This is the rear half of a robot's upright controller box. It carries the circuit board and bolts to the robot.

Origin: on the back face, behind the main button; y up, z forward. The box is 98 wide, from y -44 to 57.5.

- Board: underside at z 18.9; 2.9 tapping screws at (-23.5, 16.5), (±39.5, 41), (-40.5, -27), (-9, -37).
- Under the board, sockets with their rows of pins at x 0 and ±16, y -11.5, and their bodies' middles 0.55 higher, the largest 15.8 × 8.5. Fingers must reach their plugs from behind.
- Front cover: meets the shell at z 13 above y 20, at z 20 beside the ports, at z 17 below. Its snap barbs, 7.6 wide, catch on both sides at y 27.5, z 9.55 and y -27.5, z 13.55.
- Module plugs enter both sides at y 0 and ±14.5, latch towards the shell. A USB plug enters from below at x 35.5, into a socket on the board's lower edge.
- M3 screws from behind at x ±32, y -18 and -34; a push on the box pulls the lower two with 43 N each.

20,000 a year, four side actions at most.

The shell is an ABS tray with 2 mm sides and a 1.5 back. Five bosses hold the board at z 18.9, and ribs support it under the ports and behind the button, where fingers press.

A well 48 × 38 and 14 deep opens to the back. The sockets show through its floor, and finger and thumb have room round the plugs.

The M3 screws will be undone often, so they run into brass inserts in bosses 8 across. Ribs lead their 43 N into the walls and the well, since the thin back alone would flex.

The rim steps with the cover's edge and keeps a 0.3 gap. At the ports it slopes away, so a finger can get under a plug's latch. The snap slots, 8.4 × 2.2, leave the barbs 0.35 of play. The four of them are the only undercuts and take one small slide each. No rib ties the wall beside a snap, where it must give.

The model, in CadQuery:

```python
"""Shell."""

import math
import cadquery as cq

PITCH = 8  # hole grid of every frame piece
HOLE = 3.3  # clearance for M3
WALL = 2
DRAFT = 1
SEAT_DRAFT = 0.6  # on ribs, and on faces that screw heads bear on
SHUT_DRAFT = 3  # where steel shuts on steel
CONTROLLER_Z = 100
CASE_W = 98
CASE_BOTTOM = -44
CASE_CORNER = 46
CASE_R = 3
HOOD_W = 60
HOOD_FOOT = 51.5
HOOD_TOP = 57.5
SEAM_TOP, SEAM_PORTS, SEAM_LOW = 13, 20, 17
SEAM_GAP = 0.3
PORT_PITCH = 14.5
WINDOW_W = 10.2
WINDOW_TOP = 33
LATCH_RAMP = (1.4, 2.9)  # on the shell's rim, for the finger that presses a plug's latch
SNAPS = ((27.5, SEAM_TOP), (-27.5, SEAM_LOW))  # y, and the seam there
SNAP_SLOT = (8.4, 2.2)
SNAP_DROP = 3.1  # from the seam to the slot
USB_X = 35.5
FACE_SCREW = (-23.5, 16.5)
SHOULDER_SCREWS = ((-39.5, 41), (39.5, 41))
BOARD_SCREWS = ((-40.5, -27), (-9, -37))
MOUNTS = (FACE_SCREW, *SHOULDER_SCREWS, *BOARD_SCREWS)
BOSS_D = 6.4
PILOT = 2.3  # for 2.9 tapping screws
PILOT_DEPTH = 9.5
SHELL_BACK = 1.5  # its back and the plug well
WELL = (48, 38)  # plug well in the back, with room for finger and thumb
WELL_Y = -11.5
WELL_Z = 14
INSERT = (4, 4)  # M3 heat-set insert
INSERT_BOSS = (8, 8)
INSERT_X = 4 * PITCH
INSERT_Z = (66, 82)  # heights above the ground the robot stands on; the origin's is CONTROLLER_Z
BOARD_T = 1.6
BOARD_TOP = 20.5
BOARD_Z = BOARD_TOP - BOARD_T
MOTOR_PLUG = (2, 5.9, 4.5, 6)  # JST PH: pitch, and the socket's width, depth and height
BATTERY_PLUG = (3.96, 15.8, 8.5, 9.4)  # JST VH, likewise
SOCKET_X = 16
SOCKET_OFF = 0.55  # from the row of pins to the middle of the body, in PH and VH alike
SOCKET_PLAY = 0.8  # round each body in the well's floor
SIDES = (1, -1)


def slope(degrees):
    return math.tan(math.radians(degrees))


WINDOW_FOOT = WINDOW_W / 2 + (WINDOW_TOP - SEAM_PORTS) * slope(SHUT_DRAFT)
FAR = 200  # reach of cutting bodies


def case_outline(inset):
    """The controller seen from the front."""
    side, hood = CASE_W / 2, HOOD_W / 2
    outline = (
        cq.Workplane("XY")
        .moveTo(-hood, HOOD_FOOT)
        .lineTo(-side, CASE_CORNER)
        .lineTo(-side, CASE_BOTTOM)
        .lineTo(side, CASE_BOTTOM)
        .lineTo(side, CASE_CORNER)
        .lineTo(hood, HOOD_FOOT)
        .threePointArc((0, HOOD_TOP), (-hood, HOOD_FOOT))
        .close()
        .val()
    )
    if inset:
        outline = outline.offset2D(-inset, "intersection")[0]
    corners = [v for v in outline.Vertices() if abs(v.Center().x) > hood + 5]
    outline = outline.fillet2D(CASE_R - 0.7 * inset, corners)
    feet = [v for v in outline.Vertices() if abs(abs(v.Center().x) - hood) < 2]
    return outline.fillet2D(20 + inset, feet)


def behind_seam(gap):
    """All that lies behind the stepped seam."""
    edge, lean = PORT_PITCH + WINDOW_FOOT, slope(SHUT_DRAFT)
    return (
        cq.Workplane("YZ")
        .polyline([
            (-FAR, -FAR),
            (FAR, -FAR),
            (FAR, SEAM_TOP - gap),
            (edge - gap + (SEAM_PORTS - SEAM_TOP) * lean, SEAM_TOP - gap),
            (edge - gap, SEAM_PORTS - gap),
            (gap - edge, SEAM_PORTS - gap),
            (gap - edge - (SEAM_PORTS - SEAM_LOW) * lean, SEAM_LOW - gap),
            (-FAR, SEAM_LOW - gap),
        ])
        .close()
        .extrude(FAR, both=True)
    )


def shell_form(inset):
    """The shell's solid outer shape; with an inset, the room inside it."""
    depth = SEAM_PORTS - min(inset, SHELL_BACK)
    front = case_outline(inset)
    rear = front.offset2D(-depth * slope(DRAFT), "intersection")[0]
    form = cq.Solid.makeLoft(
        [
            front.moved(cq.Location((0, 0, SEAM_PORTS))),
            rear.moved(cq.Location((0, 0, SEAM_PORTS - depth))),
        ],
        True,
    )
    return cq.Workplane(obj=form).faces("<Z").edges().fillet(1.2 if not inset else 0.5)


SOCKETS = ((SOCKET_X, MOTOR_PLUG), (0, BATTERY_PLUG), (-SOCKET_X, MOTOR_PLUG))
INSERTS = [(s * INSERT_X, z - CONTROLLER_Z) for s in SIDES for z in INSERT_Z]


def cones(points, z, foot_r, top_r, height):
    """Upright cones that stand at height z."""
    cone = cq.Solid.makeCone(foot_r, top_r, height)
    return (
        cq.Workplane("XY", origin=(0, 0, z))
        .pushPoints(points)
        .eachpoint(lambda loc: cone.moved(loc), True)
    )


def well_block(z, width, length, radius):
    """A drafted block with round corners, as deep as the plug well."""
    outline = cq.Sketch().rect(width, length).vertices().fillet(radius)
    return cq.Workplane("XY", origin=(0, WELL_Y, z)).placeSketch(outline).extrude(WELL_Z, taper=DRAFT)


def shell_recesses():
    """The plug well, the inserts' holes and the corings of the bosses, all open to the back."""
    recesses = well_block(0, *WELL, 2)
    sockets = cq.Workplane("XY", origin=(0, WELL_Y + SOCKET_OFF, WELL_Z))
    for x, (_, width, depth, _) in SOCKETS:
        sockets = sockets.pushPoints([(x, 0)]).rect(width + 2 * SOCKET_PLAY, depth + 2 * SOCKET_PLAY)
    recesses = recesses.union(sockets.extrude(SHELL_BACK))
    inserts = cq.Workplane("XY").pushPoints(INSERTS)
    recesses = recesses.union(inserts.circle(INSERT[0] / 2).extrude(INSERT[1]))
    screws = cq.Workplane("XY").pushPoints(INSERTS)
    recesses = recesses.union(screws.circle(HOLE / 2).extrude(INSERT_BOSS[1] - 1.8))
    return recesses.union(cones(MOUNTS, 0, 1.9, 1.7, BOARD_Z - PILOT_DEPTH - WALL))


def snap_slots(x):
    return (
        cq.Workplane("YZ", origin=(x, 0, 0))
        .pushPoints([(y, seam - SNAP_DROP - SNAP_SLOT[1] / 2) for y, seam in SNAPS])
        .rect(*SNAP_SLOT)
        .extrude(WALL + 0.5)
    )


def latch_ramps():
    """The shell's rim falls away under the latches of the ports' plugs."""
    side, rim = CASE_W / 2, SEAM_PORTS - SEAM_GAP
    run, fall = LATCH_RAMP
    ramps = cq.Workplane("XZ")
    for s in SIDES:
        ramps = ramps.polyline([
            (s * (side - run), rim),
            (s * (side + run), rim - 2 * fall),
            (s * (side + 3 * run), rim),
        ]).close()
    ramps = ramps.extrude(CASE_W, both=True)
    top = PORT_PITCH + WINDOW_FOOT + WALL
    foot = top - 2 * fall * slope(SHUT_DRAFT)
    ports = (
        cq.Workplane("YZ")
        .polyline([(-top, rim), (-foot, rim - 2 * fall), (foot, rim - 2 * fall), (top, rim)])
        .close()
        .extrude(CASE_W, both=True)
    )
    return ramps.intersect(ports)


ledge, rib, back = 5, 1.5, SHELL_BACK  # how far the ribs reach under the board, and their root
shell = (
    shell_form(0)
    .cut(shell_form(WALL))
    .intersect(behind_seam(SEAM_GAP))
    .cut(snap_slots(CASE_W / 2 - WALL - 0.5))
    .cut(snap_slots(-CASE_W / 2))
    .cut(latch_ramps())
)

# walls of the plug well
shell = shell.union(well_block(back, WELL[0] + 2 * back, WELL[1] + 2 * back, 2 + back))

# rib under the green button
shell = shell.union(
    cq.Workplane("XY", origin=(0, 0, WELL_Z + back))
    .rect(rib, ledge)
    .extrude(BOARD_Z - WELL_Z - back, taper=SEAT_DRAFT)
)

shell = shell.union(cones(MOUNTS, back, BOSS_D / 2 + 0.2, BOSS_D / 2, BOARD_Z - back))
shell = shell.union(cones(INSERTS, back, INSERT_BOSS[0] / 2 + 0.1, INSERT_BOSS[0] / 2, INSERT_BOSS[1] - back))

# ribs under the jacks and the USB socket
shell = shell.union(
    cq.Workplane("XY", origin=(0, 0, back / 2))
    .rarray(CASE_W - WALL - ledge - 1, PORT_PITCH, 2, 2)
    .rect(ledge, rib)
    .pushPoints([(USB_X + rib, CASE_BOTTOM + WALL + ledge / 2 - 0.5)])
    .rect(rib, ledge + 1)
    .extrude(BOARD_Z - back / 2, taper=SEAT_DRAFT)
)

# ties from the bosses to the nearest wall; none beside a snap, where the wall must give
shell = shell.union(
    cq.Workplane("XY", origin=(0, 0, back / 2))
    .pushPoints([(math.copysign(CASE_W / 2 - ledge + 0.6, x), y) for x, y in SHOULDER_SCREWS])
    .rect(ledge + 0.6, rib)
    .pushPoints([(BOARD_SCREWS[1][0], CASE_BOTTOM + WALL + 1.2)])
    .rect(rib, ledge - 1)
    .extrude(SEAM_TOP - 2 * WALL, taper=SEAT_DRAFT)
)

# ribs that lead the inserts' load into the walls and the well
upper = INSERT_Z[1] - CONTROLLER_Z
length = upper - CASE_BOTTOM - WALL / 2 - 0.5
insert_ribs = (
    cq.Sketch()
    .push([(s * INSERT_X, upper - length / 2) for s in SIDES])
    .rect(rib, length)
    .reset()
    .push([(s * ((CASE_W + WELL[0]) / 2 - 1) / 2, upper) for s in SIDES])
    .rect((CASE_W - WELL[0]) / 2 - WALL, rib)
    .reset()
    .clean()
)
shell = shell.union(
    cq.Workplane("XY", origin=(0, 0, back / 2))
    .placeSketch(insert_ribs)
    .extrude(INSERT_BOSS[1] - back, taper=SEAT_DRAFT)
)

shell = shell.cut(shell_recesses())
shell = shell.cut(cones(MOUNTS, BOARD_Z - PILOT_DEPTH, PILOT / 2 - 0.05, PILOT / 2 + 0.05, PILOT_DEPTH))

result = shell
```
